This frame carries everything that turns in a desk robot. Coordinates are from the swivel axis at table level: y back, z up, mm.

- Stands on a bearing inner ring, 40/43.4 across, top z 19.5. Three ST2.9 screws enter hub bosses at z 27.5, radius 12, at 20°, 160°, 270°. Cable bore 13; hub slot 3.3 wide in front, z 21.5 to 25.
- Fixed gear below, 60 across with a 47 hole, top z 26.1.
- NEMA 17 motor, shaft down at y 36.2, face z 30.3.
- Main board: underside z 57, holes x ±34, y −10 and 24.
- Body bosses: 6 across, tips z 50, radius 56, at 45°, 135°, 215°, 325°, screwed from below; locating rib 1.7 wide from y 68.
- Optical switch: z 30.3, radius 55, 56.5°, screws 19 apart radially; its fork, 12.2 radially × 6.2, hangs through the deck to z 22.7.
- Antenna strip 40 × 10, away from the motor.
- Base stops, top z 26.3, 3 mm beyond the 5° and 195° radii, from radius 68.5: meet them at ±95° with 2 N·m.
- Room: radius 73 at the deck, narrowing to 63 at z 51. Yearly: 20,000.

One PC-ABS moulding holds all these seats in place to each other. It is a 2.8 mm deck, 144 mm across, with its underside at z 27.5, 1.4 mm above the gear. A collar reaches down to the bearing ring, and a pointed key finds the hub's slot.

The deck alone would flex, so its edge turns up 2.5 mm and ribs 7 mm high tie the collar region to the posts and towers. Four hollow towers rise to the body's bosses; each has a conical socket that guides a boss in, and a driver fits up inside. Four posts carry the board.

The motor's screws are sunk 1.2 mm into the deck, so their 1.65 mm heads pass about 0.9 mm over the gear. The antenna gets an upright blade at the front, opposite the motor.

The stop lug sits at 100°. At 70 mm radius, 2 N·m is 29 N; on a 3.6 mm lever and a 3.1 × 6 mm root that is 5.5 MPa.

CAD program (FreeCAD, mm):

```python
"""Chassis."""

import math
import FreeCAD as App
import Part
from FreeCAD import Vector


def sin(degrees):
    return math.sin(math.radians(degrees))


def cos(degrees):
    return math.cos(math.radians(degrees))


def tan(degrees):
    return math.tan(math.radians(degrees))


def polar(radius, *angles):
    return [(radius * cos(a), radius * sin(a)) for a in angles]


def pair(x, *ys):
    return [(side * x, y) for y in ys for side in (-1, 1)]


WALL, RIB, DRAFT = 2.8, 1.3, 1
BOSS = 6
PILOT = 2.3
CLEAR = 3.4
SCREW_L = 9.5
BODY_SCREW_R, BODY_SCREW_ANGLES = 56, (45, 135, 215, 325)
BODY_SCREWS = polar(BODY_SCREW_R, *BODY_SCREW_ANGLES)
ACCESS_D = 7.4
BEARING_BORE = 40
BEARING_W = 7
BEARING_Z = 12.5
BEARING_TOP = BEARING_Z + BEARING_W
INNER_LAND = 43.4
MODULE = 0.8
GEAR_TEETH = 72
PINION_TEETH = 18
HUB_SCREWS = polar(12, 20, 160, 270)
CABLE_BORE = 13
HUB_TOP = 25
HUB_KEY, KEY_DEPTH, KEY_LEAD = 3, 3.5, 1.1
DECK_R, DECK_Z = 72, 27.5
DECK_TOP, TOWER_TOP = DECK_Z + WALL, 50
SHAFT_Y = MODULE * (GEAR_TEETH + PINION_TEETH) / 2 + 0.2  # opened by 0.2 for the mouldings' scatter and the swelling of the motor's nylon pinion
MOTOR_HOLES = 31
MOTOR_PILOT = 22
MOTOR_SCREWS = pair(MOTOR_HOLES / 2, -MOTOR_HOLES / 2, MOTOR_HOLES / 2)
MOTOR_SEAT_Z = DECK_Z + 1.2
HOME_R, HOME_ANGLE, HOME_EARS, HOME_EAR_T = 55, 56.5, 19, 3.2
HOME = polar(HOME_R, HOME_ANGLE)[0]
HOME_SCREWS = [polar(HOME_R + side * HOME_EARS / 2, HOME_ANGLE)[0] for side in (-1, 1)]
STOP_R = 68.5
STOP_LUG = 6
LUG_ANGLE = 100
KEY_Y = 68
FRAME_H, FRAME_FRONT, FRAME_BACK = 7, -18, 12
ANTENNA_W = 40
ANTENNA_H = 10
ANTENNA_Y = -55
ANTENNA_Z = 41
MAIN_Z = 57
POST_X, POST_FRONT, POST_BACK = 34, -10, 24
MAIN_SCREWS = pair(POST_X, POST_FRONT, POST_BACK)


def posts(places, root, tip, d, draft=DRAFT / 2):
    """Round bosses (or cored holes) from z = root to z = tip, d across at the tip and drafted toward the root."""
    height = abs(tip - root)
    return [Part.makeCone(d / 2 + height * tan(draft), d / 2, height, Vector(x, y, root), Vector(0, 0, tip - root))
            for x, y in places]


def holes(places, start, end, d):
    return [Part.makeCylinder(d / 2, end - start, Vector(x, y, start)) for x, y in places]


def pilots(places, mouth, depth, d):
    """Cored pilot holes with draft and a lead-in; a positive depth goes toward +z."""
    return (posts(places, mouth, mouth + depth, d - abs(depth) * tan(DRAFT / 2))
            + posts(places, mouth, mouth + math.copysign(0.5, depth), d, 35))


def block(at, angle, length, width, height, draft=DRAFT / 2):
    """A drafted rib, lug or pocket with its root at a point, turned about z; a negative height hangs down."""
    x, y, inset = length / 2, width / 2, abs(height) * tan(draft)
    solid = Part.makeWedge(-x, 0, -y, inset - y, inset - x, x, abs(height), y, y - inset, x - inset)
    upright = App.Rotation(Vector(1, 0, 0), math.copysign(90, height))
    solid.Placement = App.Placement(at, App.Rotation(Vector(0, 0, 1), angle) * upright)
    return solid


def ribs(points, root, height):
    """A chain of upright ribs through points."""
    chain = []
    for (x0, y0), (x1, y1) in zip(points, points[1:]):
        at = Vector((x0 + x1) / 2, (y0 + y1) / 2, root)
        angle = math.degrees(math.atan2(y1 - y0, x1 - x0))
        chain.append(block(at, angle, math.hypot(x1 - x0, y1 - y0) + 0.6, RIB + 0.2, height))
    return chain


def profile(points, y=0):
    """A face through (x, z) points, upright at y."""
    return Part.Face(Part.makePolygon([Vector(x, y, z) for x, z in [*points, points[0]]]))


def lathe(*points):
    """Revolves a profile of (radius, z) points about z."""
    return profile(points).revolve(Vector(0, 0, 0), Vector(0, 0, 1), 360)


collar, motor_screws = BEARING_BORE / 2, [(x, SHAFT_Y + y) for x, y in MOTOR_SCREWS]

# deck with a turned-up edge, and the collar that stands on the bearing's inner ring, with a pointed key
chassis = lathe((CABLE_BORE / 2, DECK_Z), (DECK_R, DECK_Z), (DECK_R - 0.1, DECK_TOP + 2.5), (DECK_R - 1.7, DECK_TOP + 2.5), (DECK_R - 1.8, DECK_TOP),
                (CABLE_BORE / 2 + 1, DECK_TOP), (CABLE_BORE / 2, DECK_TOP - 1))
ring = lathe((collar + 0.5, BEARING_TOP), (INNER_LAND / 2, BEARING_TOP), (INNER_LAND / 2 + 0.2, DECK_Z), (collar + 0.02, DECK_Z), (collar + 0.1, BEARING_TOP + 0.4))
point = HUB_TOP - KEY_DEPTH + 0.4
key = [(HUB_KEY / 2 + 0.04, DECK_Z), (HUB_KEY / 2, point + KEY_LEAD), (HUB_KEY / 2 - KEY_LEAD, point)]
key = profile([*key, *((-x, z) for x, z in key[::-1])], 0.6 - collar - 1.3).extrude(Vector(0, 2.6, 0))
chassis = chassis.fuse([ring, key]).removeSplitter()
chassis = chassis.cut(holes(HUB_SCREWS, DECK_Z, DECK_TOP, CLEAR))

# a frame of ribs from the collar to posts and towers keeps the running gap open
frame = []
for side in (-1, 1):
    frame += ribs([(side * x, y) for x, y in (BODY_SCREWS[0], (POST_X, POST_BACK), (POST_X, POST_FRONT), BODY_SCREWS[3])], DECK_TOP, FRAME_H)
frame += ribs(pair(POST_X - 0.3, FRAME_BACK), DECK_TOP, FRAME_H)
frame += ribs(pair(POST_X + 4.2, FRAME_FRONT), DECK_TOP, FRAME_H)

# the antenna's blade, and its two ribs
frame.append(block(Vector(0, ANTENNA_Y + 0.9, DECK_TOP), 0, ANTENNA_W + 2, 1.8, ANTENNA_Z + ANTENNA_H / 2 + 0.5 - DECK_TOP))
for x, _ in pair(ANTENNA_W / 2 - 4, 0):
    frame += ribs([(x, ANTENNA_Y + 1), (x, FRAME_FRONT - 0.3)], DECK_TOP, FRAME_H - 1)
chassis = chassis.fuse(frame).removeSplitter()

# towers that meet the body's bosses, each with a socket; the notch for the body's key
chassis = chassis.fuse(posts(BODY_SCREWS, DECK_TOP, TOWER_TOP + 1.2, ACCESS_D + 3.4, DRAFT)).removeSplitter()
chassis = chassis.cut(posts(BODY_SCREWS, DECK_Z, TOWER_TOP - WALL, ACCESS_D, DRAFT))
chassis = chassis.cut(posts(BODY_SCREWS, TOWER_TOP + 1.2, TOWER_TOP, BOSS + 0.4, 35))
chassis = chassis.cut(holes(BODY_SCREWS, TOWER_TOP - WALL, TOWER_TOP, CLEAR))
chassis = chassis.cut(block(Vector(0, KEY_Y + 4.5, DECK_TOP + 3), 0, RIB + 1.2, 10, -6))

# hollow posts for the main board
chassis = chassis.fuse(posts(MAIN_SCREWS, DECK_TOP, MAIN_Z, BOSS + 0.2, DRAFT * 1.5)).removeSplitter()
chassis = chassis.cut(posts(MAIN_SCREWS, DECK_Z, MAIN_Z - 8, 3.4, DRAFT * 1.5))
chassis = chassis.cut(pilots(MAIN_SCREWS, MAIN_Z, -8, PILOT))

# seats of motor and home switch; the motor's screws are sunk to pass over the gear
chassis = chassis.cut(holes([(0, SHAFT_Y)], DECK_Z, DECK_TOP, MOTOR_PILOT + 0.1))
chassis = chassis.cut(posts([(0, SHAFT_Y)], DECK_TOP, DECK_TOP - 0.5, MOTOR_PILOT + 0.1, 45))
chassis = chassis.cut(holes(motor_screws, DECK_Z, DECK_TOP, CLEAR))
chassis = chassis.cut(holes(motor_screws, DECK_Z, MOTOR_SEAT_Z, 6.4))
chassis = chassis.fuse(posts(HOME_SCREWS, DECK_Z, DECK_TOP + HOME_EAR_T - SCREW_L - 0.3, BOSS - 0.4)).removeSplitter()
chassis = chassis.cut(pilots(HOME_SCREWS, DECK_TOP, HOME_EAR_T - SCREW_L - 0.3, PILOT))
chassis = chassis.cut(block(Vector(*HOME, DECK_Z), HOME_ANGLE, 12.8, 6.8, WALL, 0))

# stop lug
lug = polar((STOP_R + DECK_R - 0.4) / 2, LUG_ANGLE)[0]
chassis = chassis.fuse(block(Vector(*lug, DECK_Z), LUG_ANGLE, DECK_R - 0.4 - STOP_R, STOP_LUG, -6)).removeSplitter()

result = chassis
Part.show(result)
```
